This link joins shoulder axis J2 to elbow axis J3 of a 25 kg robot; 200 a year, splashed. Millimetres from J2: x forward, y across, z up.

Gear units bolt on from +y at y −149: J2 with pilot 245 and 24 M12 on 190; J3, at z 1040, with pilot 160 and 20 M10 on 128, 17.6° apart but 25.6° across the +x side. Grease passes through each gear unit to an M8×1 plug on this link's outer side. A rod eye 40 wide turns on a 25 pin at x −208.4, y −235, z −25.6, pulling 7.4 kN; the pin's cap takes 8 M6 on 68. The turret's damper (92 × 36, y −116 to −140), 208 below J2 at x 12.7, stops the link past 90° forward and 55° back at 104 kN. This link carries the elbow's damper, 176 below J3 at x 5.4, from y −145, which takes 42 kN. Gauge pins of 8 enter at x −188, z −59 and x 100, z 894. A 34 conduit climbs inside, free to slide at z −61 and clamped at z 934, on blocks 80 wide with six M6 screws each. Peak torques: J2 7,800 N·m, J3 3,000, vertical 4,900.

Torque about the vertical twists and bends this link sideways, so it is a closed box, up to 178 mm deep across y. Ductile iron, cast in sand round cores, gives 6 mm walls, hubs and lugs in one piece. A weldment would need many plates and long seams. Both gear seats are milled in one set-up, which keeps the axes parallel.

At J2 each screw carries 7,800 / 0.095 / 24 = 3.4 kN, well below the friction of a tight M12. A 10 mm bulkhead closes the box just above the J2 axis, with an opening for the conduit, and the front wall runs out on a 70 mm radius instead of a sharp corner.

The slot for the rod eye is 48 mm wide, which leaves 4 mm on each side, and iron holds the pin on both sides of it. Two cast lugs meet the turret's damper. The elbow's damper straddles a cast block of 36 × 44 mm, so its screws carry none of the blow. Oval pads take equipment screws.

CAD program (build123d, mm):

```python
"""Lower arm."""

import functools
import math
from typing import NamedTuple
from build123d import *

X, Y, Z = Vector(1, 0, 0), Vector(0, 1, 0), Vector(0, 0, 1)
ON_FACE = (Align.CENTER, Align.CENTER, Align.MIN)


class Holes(NamedTuple):
    """Equal holes in a face. kind: through, flat (a counterbore), reamed, blind (and reamed), way (blind, as drilled), tapped or tapped through."""
    face: Plane
    spots: list
    d: float
    depth: float
    kind: str = "through"
    fine: float = 0

    @property
    def pitch(self):
        return self.fine or PITCH[self.d]


class Seat(NamedTuple):
    """A machined bore with a lead-in; without depth, a spot face."""
    face: Plane
    d: float
    depth: float = 0
    lead: float = 0.8


class Reducer(NamedTuple):
    """A reducer, measured from its output face. Bolt circles are (diameter, count, thread)."""
    name: str
    output_d: float
    body_d: float
    flange_d: float
    flange: tuple
    case_end: float
    length: float
    bore: float
    case_bolts: tuple
    output_bolts: tuple
    grams: int
    output_ring: float = 0  # bore of the O-ring in the output face
    bolt_seat: float = 0  # through-bolt type: where the output bolts' heads bear; its case is tapped
    bolt_gap: float = 0  # degrees left free between two output bolts


def face(x, y, z, normal, along=None):
    return Plane((x, y, z), x_dir=along or (Y if abs(normal.X) > 0.9 else X), z_dir=normal)


def side(y):
    """The side view's plane at y, looking at the viewer."""
    return face(0, y, 0, -Y)


def polar(r, angle, about=(0, 0)):
    return about[0] + r * math.cos(math.radians(angle)), about[1] + r * math.sin(math.radians(angle))


def ring(d, count, gap=0):
    return [polar(d / 2, gap / 2 + (k + 0.5) * (360 - gap) / count) for k in range(count)]


def corners(length, width):
    return [(i * length / 2, j * width / 2) for i, j in ((1, 1), (-1, 1), (-1, -1), (1, -1))]


def pair(pitch):
    return [(-pitch / 2, 0), (pitch / 2, 0)]


def oblong(x0, x1, y0, y1, r):
    return [(x0 + r, y0 + r, r), (x1 - r, y0 + r, r), (x1 - r, y1 - r, r), (x0 + r, y1 - r, r)]


def centred(size, r, at=(0, 0)):
    return oblong(at[0] - size[0] / 2, at[0] + size[0] / 2, at[1] - size[1] / 2, at[1] + size[1] / 2, r)


def bolt_circle(on, bolts, depth, kind="through", gap=0):
    d, count, thread = bolts
    return Holes(on, ring(d, count, gap), CLEARANCE[thread] if kind == "through" else thread, depth, kind)


def stop_seat(r, angle, about, y, normal):
    """A plane on a link's side whose x runs along the circle round a joint."""
    x, z = polar(r, angle, about)
    return face(x, y, z, normal, Z.rotate(Axis.Y, -angle))


CENTRE = [(0, 0)]
PITCH = {3: 0.5, 4: 0.7, 5: 0.8, 6: 1, 8: 1.25, 10: 1.5, 12: 1.75, 16: 2}
CLEARANCE = {3: 3.4, 4: 4.5, 5: 5.5, 6: 6.6, 8: 9, 10: 11, 12: 13.5, 16: 17.5, 20: 22}
STOCK = 3  # on cast faces that are machined
DRAFT = 1.5
J2_AHEAD, J2_HEIGHT = 310, 690
ARM_LENGTH = 1040
ZERO_PIN = 8
J2_ZERO = (-188, -59)
J3_ZERO = (100, -146)
J2_REDUCER = Reducer("cycloidal reducer RV-320E 141:1 with main bearings", 245, 284, 325, (28, 58), 76, 100, 56, (304, 16, 12), (190, 24, 12), 44300, 220, 90)
J3_REDUCER = Reducer("cycloidal reducer RV-125N 121:1 with main bearings", 160, 186, 221, (21, 41), 58, 80, 40, (205, 12, 10), (128, 20, 10), 13900, 150, 74, 8)
BALANCER_Y = -235
TRUNNION_X, TRUNNION_Z = -300, 615
CRANK = 210
BALANCER_TILT = math.degrees(math.atan2(J2_HEIGHT - TRUNNION_Z, J2_AHEAD - TRUNNION_X))  # the rod points at J2
PIN_X, PIN_Z = polar(CRANK, 180 + BALANCER_TILT)
PIN_D = 25
PIN_BOLTS = (68, 8, 6)
SADDLE_PITCH = 62
BLOCK_SIZE, SADDLE_SPACING = (80, 60, 25), 29
CLAMP_SPOTS = corners(SADDLE_PITCH, SADDLE_SPACING)
BLOCK_HOLES = Holes(face(0, 0, BLOCK_SIZE[2], Z), CLAMP_SPOTS, CLEARANCE[6], BLOCK_SIZE[2])
TAIL_HOLES = BLOCK_HOLES._replace(spots=[(x, 43) for x, _ in pair(SADDLE_PITCH)])
ABUTMENT, ABUTMENT_STOCK = (36, 44, 21), 2  # along the blow, across it, high
DAMPER_SPOTS = pair(20)
OUTPUT_Y = -149  # the J2 and J3 output faces
ARM_INNER, ARM_PARTING, ARM_OUTER, ARM_WALL, ARM_ROUND = -147, -165, -325, 6, 34
ARM_OUTLINE = [(0, 0, 177), (-210, 215, 442), (-566, 290, 800), (948, 880, -800), (0, ARM_LENGTH, 158), (88, 975, 260), (-955, 450, -900),
               (-297, 290, -240), (PIN_X, PIN_Z, 56), (-205, -125, -40)]
ARM_SLOPE = (760, 1210, 105)  # the outer face falls from here to there by so much
ELBOW_RECESS = [(0, 1034, 128), (10, 908, 70)]
SHOULDER_FLOOR, ELBOW_FLOOR = -183, -178
RIM_WINDOW_D, RIM_WINDOW_Y = 28, -204  # low in the wall of the elbow recess, whose rim runs on unbroken
HOOD_ARCH = [(-172, -64), (-10, 4), (215, -2)]
HOOD_COVE = 70  # the front wall runs out into the shoulder floor on this radius
BULKHEAD_Z, ARM_WEB, CONDUIT_WAY = 16, 10, oblong(-22, 68, -272, -196, 30)  # closes the box over the J2 hub
ROOT_WEB = [(-92, BULKHEAD_Z + 5, 4), (-54, 262, 4)]  # carries the rear wall down to the hub
ARM_PADS, PAD_SIZE, PAD_Y = [(59, 123), (24, 764)], (56, 29), -333
FORK_GAP, FORK_SLOT = 48, [(PIN_X + 4, PIN_Z + 46, 42), (PIN_X, PIN_Z, 64), (-170, -110, 40), (PIN_X, PIN_Z, 64)]
STOP_LUGS, STOP_LUG_RADII, STOP_LUG_Y = [(19.5, (0, 34)), (202.5, (-34, 0))], (172, 220), -120  # meet the J2 damper 3.5 degrees past the range
ARM_CLAMPS = [face(15, SHOULDER_FLOOR, -61, -Y), face(12, ELBOW_FLOOR, 934, -Y)]
ARM_BLOCKS = [face(*clamp.origin, -Y, X * way) for clamp, way in zip(ARM_CLAMPS, (1, -1))]  # the conduit's clamp blocks, whose longer ends point into the arm
J2_PORT, J3_PORT_R, PORT_SUNK, J3_WAY_Y, J3_WAY_SLOPE, J3_WAY_LENGTH = (-54, -42), 108, 1, -164, 8, 65
J3_WAY_OUT = (-X).rotate(Axis.Z, -J3_WAY_SLOPE)
ARM_PORTS = dict(j2=face(J2_PORT[0], SHOULDER_FLOOR, J2_PORT[1], -Y), j3=face(J3_PORT_R, ELBOW_FLOOR, ARM_LENGTH, -Y))
J3_STOP = stop_seat(176, 271.75, (0, ARM_LENGTH), ARM_INNER + 2, Y)
ARM_SEATS = dict(
    j2_face=Seat(face(0, OUTPUT_Y + 4, 0, Y), 270), j2=Seat(face(0, OUTPUT_Y + 4, 0, Y), J2_REDUCER.output_d, 4),
    j3_face=Seat(face(0, OUTPUT_Y + 4, ARM_LENGTH, Y), 200), j3=Seat(face(0, OUTPUT_Y + 4, ARM_LENGTH, Y), J3_REDUCER.output_d, 4),
    pin=Seat(face(PIN_X, ARM_OUTER - 2, PIN_Z, -Y), 88))
ARM_HOLES = dict(
    pads=Holes(face(0, PAD_Y, 0, -Y), [(x + step, z) for x, z in ARM_PADS for step in (-40, 0, 40)], 8, 16, "tapped through"),
    inner_pads=Holes(face(0, ARM_INNER + 6, 0, Y), [(x + step, -z) for x, z in ARM_PADS[1:] for step in (-40, 0, 40)], 8, 14, "tapped through"),
    tooling=Holes(face(0, SHOULDER_FLOOR, 0, -Y), [polar(149, 270)], 7, 12),
    j2=bolt_circle(face(0, OUTPUT_Y, 0, Y), J2_REDUCER.output_bolts, 23, "tapped"),
    j3=bolt_circle(face(0, OUTPUT_Y, ARM_LENGTH, Y), J3_REDUCER.output_bolts, 19, "tapped", J3_REDUCER.bolt_gap),
    **{f"{axis}_port_seat": Holes(port, CENTRE, 16, PORT_SUNK, "flat") for axis, port in ARM_PORTS.items()},
    j2_port=Holes(ARM_PORTS["j2"].offset(-PORT_SUNK), CENTRE, 8, 10, "tapped through", 1),
    j3_port=Holes(ARM_PORTS["j3"].offset(-PORT_SUNK), CENTRE, 8, 10, "tapped", 1),
    j3_well=Holes(ARM_PORTS["j3"].offset(-PORT_SUNK), CENTRE, 7, 17, "way"),
    j3_way=Holes(face(J3_PORT_R, J3_WAY_Y, ARM_LENGTH, J3_WAY_OUT, Z).offset(J3_WAY_LENGTH), CENTRE, 6, J3_WAY_LENGTH, "way"),
    j2_zero=Holes(face(J2_ZERO[0], STOP_LUG_Y, J2_ZERO[1], Y), CENTRE, ZERO_PIN, 14, "blind"),
    j3_zero=Holes(face(J3_ZERO[0], ARM_INNER, ARM_LENGTH + J3_ZERO[1], Y), CENTRE, ZERO_PIN, 14, "blind"),
    pin=Holes(ARM_SEATS["pin"].face, CENTRE, PIN_D, 181, "reamed"),
    cap=bolt_circle(ARM_SEATS["pin"].face, PIN_BOLTS, 14, "tapped"),
    shoulder_clamp=Holes(ARM_CLAMPS[0], CLAMP_SPOTS, 6, 11, "tapped"),
    elbow_clamp=Holes(ARM_CLAMPS[1], CLAMP_SPOTS, 6, 11, "tapped"),
    shoulder_block=Holes(ARM_BLOCKS[0], TAIL_HOLES.spots, 6, 12, "tapped"),
    elbow_block=Holes(ARM_BLOCKS[1], TAIL_HOLES.spots, 6, 12, "tapped"),
    damper=Holes(J3_STOP.offset(ABUTMENT[2]), DAMPER_SPOTS, 5, 11, "tapped"))


def chamfered(outline):
    """A turned outline as (radius, height) points, its chamfers cut."""
    points = [Vector(p[0] / 2, p[1]) for p in outline]
    out = []
    for k, (p, given) in enumerate(zip(points, outline)):
        beside = (points[k - 1], points[(k + 1) % len(points)])
        out += [p + (q - p).normalized() * given[2] for q in beside] if len(given) > 2 else [p]
    return [(p.X, p.Y) for p in out]


def polygon(points, on=Plane.XY):
    return on * Face(Wire.make_polygon(points))


def turn(outline, on=Plane.XY, mode=Mode.ADD, arc=360):
    """Revolves a turned outline about the normal of a face."""
    section = polygon(chamfered(outline), Plane(on.origin, x_dir=on.x_dir, z_dir=-on.y_dir))
    revolve(section, Axis(on.origin, on.z_dir), arc, mode=mode)


def sleeve(bore, d, z0, z1, on=Plane.XY, mode=Mode.ADD):
    turn([(bore, z0), (d, z0), (d, z1), (bore, z1)], on, mode)


def wrap(circles, on=Plane.XY, grow=0):
    """The face inside arcs of the circles and the tangents between them, anticlockwise."""
    circles = [(Vector(x, y), r + grow) for x, y, r in circles]
    tangents = []
    for (a, ra), (b, rb) in zip(circles, circles[1:] + circles[:1]):
        outward = (b - a).normalized().rotate(Axis.Z, -math.degrees(math.acos((ra - rb) / (b - a).length)))
        tangents.append((a + outward * ra, b + outward * rb))
    edges = []
    for (p, q), (following, _) in zip(tangents, tangents[1:] + tangents[:1]):
        edges += [Edge.make_line(p, q), Edge.make_tangent_arc(q, q - p, following)]
    return on * Face(Wire(edges))


def prism(circles, on, height, mode=Mode.ADD, grow=0):
    extrude(wrap(circles, on, grow), height, dir=on.z_dir, mode=mode)


def pad(circles, on, height, edge=0, grow=0, taper=DRAFT):
    """A drafted block that stands on a face, its top edge rounded."""
    with BuildPart() as block:
        prism(circles, Plane.XY, height, grow=grow)
        draft(block.faces().filter_by(Axis.Z, reverse=True), Plane.XY, taper)
        if edge:
            fillet(block.faces().sort_by(Axis.Z)[-1].edges(), edge)
    return on * block.part


def bosses(holes, d, height, mode=Mode.ADD):
    """Drafted bosses whose tops carry the holes."""
    cone = Solid.make_cone(d / 2 + height * math.tan(math.radians(2 * DRAFT)), d / 2, height)
    add([holes.face.location * Pos(x, y, -height) * cone for x, y in holes.spots], mode=mode)


def cutter(feature):
    d, depth = feature.d, feature.depth
    if isinstance(feature, Seat):
        mouth = d + 2 * feature.lead
        wall = [(d, STOCK + 2), (d, 0)] if not depth else [(mouth + 1, 0.5), (d, -feature.lead), (d, -depth)] if feature.lead else [(d, 0.5), (d, -depth)]
    elif feature.kind == "tapped":
        core, drilled = d - feature.pitch, depth + 2 * feature.pitch
        wall = [(d, 0.5), (d, -depth), (core, -depth), (core, -drilled)] + [(0, -drilled - 0.3 * core)] * (core <= 25)
    elif feature.kind in ("blind", "way"):
        wall = [(d, 0.5), (d, -depth), (0, -depth - (0.3 if feature.kind == "way" else 0.29) * d)]
    else:
        wall = [(d, 0.5), (d, -depth - 0.5 * (feature.kind != "flat"))]
    with BuildPart() as tool:
        turn([(0, wall[0][1]), *wall] + [(0, wall[-1][1])] * bool(wall[-1][0]))
    return tool.part


def machine(*features):
    """Cuts seats and holes."""
    tools = [(feature, cutter(feature)) for feature in features]
    add([feature.face.location * Pos(x, y) * tool for feature, tool in tools for x, y in getattr(feature, "spots", CENTRE)], mode=Mode.SUBTRACT)


def abutment(seat, root):
    """A damper's abutment as cast, rooted so far below its seat."""
    length, width, height = ABUTMENT
    return pad(centred((length + 2 * ABUTMENT_STOCK, width), 3), seat.offset(-root), root + height + ABUTMENT_STOCK, grow=(root + height) * math.tan(math.radians(DRAFT)))


def mill_abutment(seat):
    """Takes the stock off its flanks and top."""
    length, width, height = ABUTMENT
    with BuildPart(seat, mode=Mode.PRIVATE) as stock:
        Box(length + 10, width + 6, height + 5, align=ON_FACE)
        Box(length, width + 6, height, align=ON_FACE, mode=Mode.SUBTRACT)
    add(stock.part, mode=Mode.SUBTRACT)


def flipped(circles):
    """A side outline as seen from the far side."""
    return [(x, -z, r) for x, z, r in reversed(circles)]


def arm_body(inset):
    """The lower arm's curved beam, or with an inset the room inside it."""
    start, end, fall = ARM_SLOPE
    outer = ARM_OUTER + inset
    with BuildPart() as beam:
        add(pad(ARM_OUTLINE, side(ARM_PARTING), 170, grow=-inset))
        with BuildSketch(Plane.YZ):
            with BuildLine():
                Polyline((outer + fall, end), (0, end), (0, -200), (outer, -200), (outer, start))
                TangentArc((outer, start), (outer + fall, end), tangent=(0, 1))
            make_face()
        extrude(amount=300, both=True, mode=Mode.INTERSECT)
        crown = [edge for f in beam.faces() if f.normal_at().Y < -0.7 for edge in f.edges()]
        fillet([edge for edge in crown if sum(edge.is_same(other) for other in crown) == 1], ARM_ROUND - inset)
        add(pad(flipped(ARM_OUTLINE), face(0, ARM_PARTING, 0, Y), ARM_INNER - ARM_PARTING - inset, 13 - inset, -inset))
    return beam.part


@functools.cache
def lower_arm_skin():
    with BuildPart() as skin:
        add(arm_body(0))
        turn([(0, -60), (104, -60), (101, 2, 3), (0, 2)], ARM_SEATS["pin"].face)
        for seat in (ARM_SEATS["j2_face"], ARM_SEATS["j3_face"]):
            turn([(0, -6), (seat.d - 6, -6), (seat.d - 12, STOCK), (0, STOCK)], seat.face)
        tops = [face(x, PAD_Y, z, -Y) for x, z in ARM_PADS] + [face(ARM_PADS[1][0], ARM_INNER + 6, ARM_PADS[1][1], Y)]
        for top in tops:  # oval equipment pads
            with BuildSketch(top.offset(-11)):
                Ellipse(PAD_SIZE[0] + 6, PAD_SIZE[1] + 6)
            with BuildSketch(top):
                Ellipse(*PAD_SIZE)
            loft()
        add(abutment(J3_STOP, 6))
        for angle, across in STOP_LUGS:
            add(pad(flipped(oblong(*STOP_LUG_RADII, *across, 4)), face(0, ARM_PARTING, 0, Y, X.rotate(Axis.Y, -angle)), STOP_LUG_Y - ARM_PARTING, 2))
    return skin.part


@functools.cache
def lower_arm_rooms():
    pin = face(PIN_X, BALANCER_Y, PIN_Z, -Y)
    mouth, depth = face(0, ARM_OUTER - 5, 0, Y), ELBOW_FLOOR - ARM_OUTER + 5
    with BuildPart() as rooms:
        add(arm_body(ARM_WALL))
        add(pad(flipped(ELBOW_RECESS), mouth, -ARM_OUTER, grow=8 + ARM_WALL, taper=3), mode=Mode.SUBTRACT)
        sleeve(0, 300, 0, 2 - ELBOW_FLOOR, face(0, 0, ARM_LENGTH, -Y), Mode.SUBTRACT)
        prism([(0, 0, 180), (96, 40, 112)], side(0), -SHOULDER_FLOOR, Mode.SUBTRACT)
        with BuildPart(mode=Mode.SUBTRACT):
            prism(oblong(-280, 240, -340, -170, 2), Plane.XY.offset(BULKHEAD_Z), ARM_WEB)
            prism(CONDUIT_WAY, Plane.XY.offset(BULKHEAD_Z), ARM_WEB, Mode.SUBTRACT)
        with BuildPart(mode=Mode.SUBTRACT):
            prism(ROOT_WEB, side(0), -ARM_OUTER)
            sleeve(0, 56, -110, -60, face(0, -245, 85, X), Mode.SUBTRACT)  # the core runs through it
        turn([(0, -100), (52, -100), (52, 56), (86, 72), (86, 100), (0, 100)], pin, Mode.SUBTRACT)
        prism(FORK_SLOT, side(BALANCER_Y + FORK_GAP / 2 + 8), FORK_GAP + 16, Mode.SUBTRACT, grow=ARM_WALL)
        add(pad(flipped(ELBOW_RECESS), mouth, depth, 10, grow=8, taper=3))
        sleeve(0, 64, 790, 870, face(12, -222, 0, Z))  # the conduit's way up
        sleeve(0, RIM_WINDOW_D, 120, 142, face(0, RIM_WINDOW_Y, ARM_LENGTH, Z))  # a window carries the rim's core
        with BuildPart():  # the hood opens over the shoulder hub
            with BuildSketch(side(SHOULDER_FLOOR)):
                with BuildLine():
                    ThreePointArc(*HOOD_ARCH)
                    Polyline(HOOD_ARCH[2], (215, -190), (-200, -190), (-200, -95), HOOD_ARCH[0])
                make_face()
            extrude(amount=150)
            with BuildSketch(face(120, SHOULDER_FLOOR, HOOD_ARCH[2][1] + 8, X)):
                Rectangle(2 * HOOD_COVE - 10, 2 * HOOD_COVE - 10)
                with Locations((1 - HOOD_COVE, -HOOD_COVE)):
                    Circle(HOOD_COVE, mode=Mode.SUBTRACT)
            extrude(amount=100, mode=Mode.SUBTRACT)
        prism(FORK_SLOT, side(BALANCER_Y + FORK_GAP / 2), FORK_GAP)
        for seat, d, deep in ((ARM_SEATS["j2"], 160, 28), (ARM_SEATS["j3"], 92, 24)):  # room for the reducers' planet gears
            turn([(0, -deep), (d - 6, -deep, 4), (d, 6), (0, 6)], seat.face)
        turn([(268, 6), (272, -28, 4), (326, -28, 4), (330, 6)], face(0, OUTPUT_Y + 4, 0, Y, X.rotate(Axis.Y, 40)), arc=100)  # only below the hub, where no load passes
        turn([(198, 6), (202, -24, 4), (284, -24, 4), (288, 6)], ARM_SEATS["j3"].face)
        prism([(90, ARM_LENGTH, 11), (J3_PORT_R, ARM_LENGTH, 10)], side(OUTPUT_Y - 3), 22, Mode.SUBTRACT)  # a rib round the J3 grease way
        for holes in (ARM_HOLES[name] for name in ("shoulder_clamp", "shoulder_block", "elbow_clamp", "elbow_block", "j3_zero")):
            bosses(holes._replace(face=holes.face.offset(-2)), 18, 20, Mode.SUBTRACT)
    return rooms.part


with BuildPart() as arm:
    add(lower_arm_skin())
    add(lower_arm_rooms(), mode=Mode.SUBTRACT)
    mill_abutment(J3_STOP)
    machine(*ARM_SEATS.values(), *ARM_HOLES.values())

result = arm.part
```
